- Job: join a straight landing leg to the underside of a drone's arm, and come off for repair.
- Datum: the leg's upright axis and the ground; x outward along the arm.
- Leg: tube 15 mm across, bonded in, its top end stopped at z = 207.
- Arm: PC-ABS shell, backed inside. Its underside is at z = 211.8 on the axis and rises outward by 4°; inward it falls ever more steeply, to z = 204.6 at 28 mm from the axis. It is 45 mm wide at z = 229.5, and 53 mm at 28 mm inward; its sides lean in by about 20° toward the bottom, with a rounded edge. A lip runs along both sides above z = 227.9.
- Two M3x25 screws with 7 mm washers, from below, 14 mm each side of the axis across the arm, into nuts at z = 227.
- Load: 85 N in any level direction at the ground.
- Outdoors, wet grass.
- 480 a year.

At the middle of the joint the foot's load is about 85 × 0.197 = 16.7 N m. A bore 15.4 mm wide and 21 mm deep spreads it to some 15 MPa at its ends. PA12 bears that pressure, but the wall round the mouth has to be load-tested. The 0.4 mm over the tube is for glue, and the closed end sets the leg's height.

The boss has 2.5 mm of wall and flares into a saddle that wraps the arm from 28 mm inward to 17 mm outward of the axis. The saddle is 2.2 mm thick and ends 3 mm below the lip. Hugging the arm's sides, it keeps the leg from turning and spares the screws the side load. Ribs 3 mm thick brace the boss along the arm; across it, where the screws have to pass, the boss has only its flare.

The screws take about 85 × 0.206 / 0.028 = 625 N each at worst. Their washers sit at z = 206, on about 6 mm of nylon. Powder printing suits the double-curved saddle; the bore is built upright to keep it round.

CAD program (FreeCAD, mm):

```python
"""Leg socket. A saddle round the root of the arm, with the ribbed boss for the leg.
The origin is the drone's centre, 229.5 above the ground, with the arm along x: the leg's axis stands at x = 173.95, and the ground lies at z = -229.5."""

import math
import FreeCAD as App
import Part
from FreeCAD import Vector

ROTOR_XY = 250
ARM = ROTOR_XY * math.sqrt(2)
LEG = 123 * math.sqrt(2)
SEAM = 229.5
WALL = 1.6
BOND = 0.15
FLANK, FLANK_R = 98, 160  # the four concave flanks: distance from the centre, radius
NECK, NECK_R, POD_R = (314, 11.5), 60, 25.5
BELLY, POD_FLOOR = 156, 219.5
ARM_BOTTOM = [(164, 211), (180, 212.2), (296, 220.5), (310, 221.5)]
CROWN = [(0, BELLY), (58, BELLY), (70, BELLY), (96, 166), (122, 185), (144, 205), *ARM_BOTTOM, (326, POD_FLOOR), (334, POD_FLOOR), (400, POD_FLOOR)]
WALLS = [(0, 10, 7), (110, 12, 8), (160, 20, 7), (240, 25, 5.5), (300, 25, 3.2), (340, 32, 2.2), (400, 32, 2.2)]  # x, draft, blend
TUBE_D = 15
TUBE_TOP = 207
TUBE_PLAY = 0.2
SOCKET_D, SOCKET_MOUTH, SOCKET_SCREW_Y, SOCKET_PAD = 20.5, 186, 14, 206
SADDLE, SADDLE_T = (146, 191), 2.2
SOCKET_RIB, SOCKET_RIB_T = (15, 17), 3  # the ribs along the arm: their reach from the leg's axis at the mouth and at the saddle
SOCKET_FLARE = [(192, 0, 10.1, 10), (199, 1, 11.5, 10.7), (204, 3.5, 14.5, 12), (208, 7, 18.5, 14.2), (212, 8, 19.6, 16.5)]  # height, shift toward the body, half axes
ROOT_TOP = 225
UP = Vector(0, 0, 1)


def between(rows, x):
    """The row of a table at x."""
    k = min(max(sum(row[0] < x for row in rows), 1), len(rows) - 1)
    a, b = rows[k - 1], rows[k]
    return [p + (q - p) * (x - a[0]) / (b[0] - a[0]) for p, q in zip(a[1:], b[1:])]


def smooth(points, degree):
    """A fair curve inside its control polygon."""
    spans = len(points) - degree
    curve = Part.BSplineCurve()
    curve.buildFromPolesMultsKnots(points, [degree + 1] + [1] * (spans - 1) + [degree + 1],
                                   [float(k) for k in range(spans + 1)], False, degree)
    return curve.toShape()


def plan():
    """One eighth of the outline at the seam, from the middle of a flank to the tip of an arm, as points with their inward normals."""
    centre = Vector(1, 1, 0) * ((FLANK + FLANK_R) / math.sqrt(2))
    neck, pod = Vector(NECK[0], NECK[1], 0), Vector(ARM, 0, 0)
    taper = math.atan2((centre - neck).y, (centre - neck).x) + math.asin(FLANK_R / (centre - neck).Length) - math.pi
    flare = math.asin(POD_R / (pod - neck).Length) - math.atan2(neck.y, ARM - neck.x)
    mean = (taper + flare) / 2
    bend = neck + Vector(-math.sin(mean), math.cos(mean), 0) * (NECK_R / math.cos(flare - mean))
    # each arc: centre, radius (negative if convex), first and last heading, steps, steps on the straight before it
    arcs = [(centre, FLANK_R, -math.pi / 4, taper, 28, 0),
            (bend, NECK_R, taper, flare, 8, 14),
            (pod, -POD_R, flare, -math.pi / 2, 12, 5)]
    stations = []
    for middle, radius, first, last, count, straight in arcs:
        arc = []
        for k in range(count + 1):
            heading = first + (last - first) * k / count
            inward = Vector(math.sin(heading), -math.cos(heading), 0)
            arc.append((middle + inward * radius, inward))
        if stations:
            start, inward = stations[-1]
            stations += [(start + (arc[0][0] - start) * (k / straight), inward) for k in range(1, straight)]
        stations += arc
    return stations


def crown(grow):
    """The skin's turned profile as (radius, distance from the seam), moved outward by grow."""
    line = smooth([Vector(r, SEAM - z, 0) for r, z in CROWN], 2)
    rows = []
    for k in range(801):
        u = line.LastParameter * k / 800
        p = line.valueAt(u) + UP.cross(line.tangentAt(u)) * grow
        rows.append((p.x, p.y))
    return rows


def skin(grow):
    """The solid between the lower skin, moved outward by grow, and the seam plane, with one arm along x.
    The skin is a loft through ribs that rise from the outline as a drafted wall and blend into the crown."""
    profile, ribs = crown(grow), []

    def on_crown(p):
        return Vector(p.x, p.y, between(profile, math.hypot(p.x, p.y))[0])

    for point, inward in plan():
        draft, blend = between(WALLS, point.x)
        blend += grow / 2
        up = inward * math.tan(math.radians(draft)) + UP
        foot = shoulder = point - inward * (grow / math.cos(math.radians(draft)))
        for _ in range(12):
            shoulder = foot + up * on_crown(shoulder).z
        ridge = point.x - inward.x * point.y / inward.y if point.y > 1e-3 else ARM
        run = Vector(ridge + max(point.x - ARM + POD_R, 0) / 10 - shoulder.x, -shoulder.y, 0)
        near = blend / run.Length
        head = shoulder - up * (blend / up.Length)
        steps = [near] + [2 * near + (1 - 2 * near) * i / 13 for i in range(14)]
        rib = [foot, (foot + head) * 0.5, head, shoulder] + [on_crown(shoulder + run * s) for s in steps]
        ribs.append(Part.Wire([smooth([Vector(p.x, p.y, -p.z) for p in rib], 3)]))
    eighth = Part.makeLoft(ribs, False, False, False, 8).Faces[0]
    mirrored = eighth.mirror(Vector(0, 0, 0), Vector(0, 1, 0)).Faces[0]
    faces = [face.rotated(Vector(0, 0, 0), UP, a) for face in (eighth, mirrored) for a in (0, 90, 180, 270)]
    edges = [min(f.Edges, key=lambda e: abs(e.CenterOfMass.z)) for f in faces]
    seam = Part.Face(Part.Wire(Part.sortEdges(edges)[0]))
    return Part.makeSolid(Part.makeShell(faces + [seam]))


def level(z):
    """A height above the ground as a z coordinate."""
    return z - SEAM


pads, bore = [(LEG, -SOCKET_SCREW_Y), (LEG, SOCKET_SCREW_Y)], TUBE_D / 2 + TUBE_PLAY

part = Part.makeBox(SADDLE[1] - SADDLE[0], 80, 40, Vector(SADDLE[0], -40, -WALL - 3 - 40))
part = part.common(skin(SADDLE_T))

socket = Part.makeCylinder(SOCKET_D / 2, ROOT_TOP - SOCKET_MOUTH - 6, Vector(LEG, 0, level(SOCKET_MOUTH)))
part = part.fuse(socket).removeSplitter()

ellipses = [Part.Wire([Part.Ellipse(Vector(LEG - inward, 0, level(z)), long, wide).toShape()])
            for z, inward, long, wide in SOCKET_FLARE]
part = part.fuse(Part.makeLoft(ellipses, True, False, False, 8)).removeSplitter()

corners = [(LEG - SOCKET_RIB[0], SOCKET_MOUTH + 1), (LEG + SOCKET_RIB[0], SOCKET_MOUTH + 1),
           (LEG + SOCKET_RIB[1], SOCKET_PAD + 8), (LEG - SOCKET_RIB[1], SOCKET_PAD + 8)]
points = [Vector(x, -SOCKET_RIB_T / 2, level(z)) for x, z in corners]
rib = Part.Face(Part.makePolygon(points + points[:1])).extrude(Vector(0, SOCKET_RIB_T, 0))
part = part.fuse(rib).removeSplitter()

r, y, z = 9 / 2, SOCKET_SCREW_Y, level(SOCKET_PAD)
slot = Part.Wire([
    Part.LineSegment(Vector(LEG + r, -y, z), Vector(LEG + r, y, z)).toShape(),
    Part.Arc(Vector(LEG + r, y, z), Vector(LEG, y + r, z), Vector(LEG - r, y, z)).toShape(),
    Part.LineSegment(Vector(LEG - r, y, z), Vector(LEG - r, -y, z)).toShape(),
    Part.Arc(Vector(LEG - r, -y, z), Vector(LEG, -y - r, z), Vector(LEG + r, -y, z)).toShape(),
])
part = part.fuse(Part.Face(slot).extrude(Vector(0, 0, ROOT_TOP - SOCKET_PAD - 6))).removeSplitter()

for px, py in pads:
    part = part.cut(Part.makeCylinder(3.7, 8, Vector(px, py, level(SOCKET_PAD) - 8)))

part = part.cut(skin(BOND / 3))

profile = [(0, SOCKET_MOUTH), (bore + 0.6, SOCKET_MOUTH), (bore, SOCKET_MOUTH + 0.6), (bore, TUBE_TOP), (0, TUBE_TOP)]
points = [Vector(LEG + radius, 0, level(height)) for radius, height in profile]
part = part.cut(Part.Face(Part.makePolygon(points + points[:1])).revolve(Vector(LEG, 0, 0), UP, 360))

for px, py in pads:
    part = part.cut(Part.makeCylinder(1.7, 20, Vector(px, py, level(SOCKET_PAD))))

result = part.removeSplitter()
Part.show(result)
```
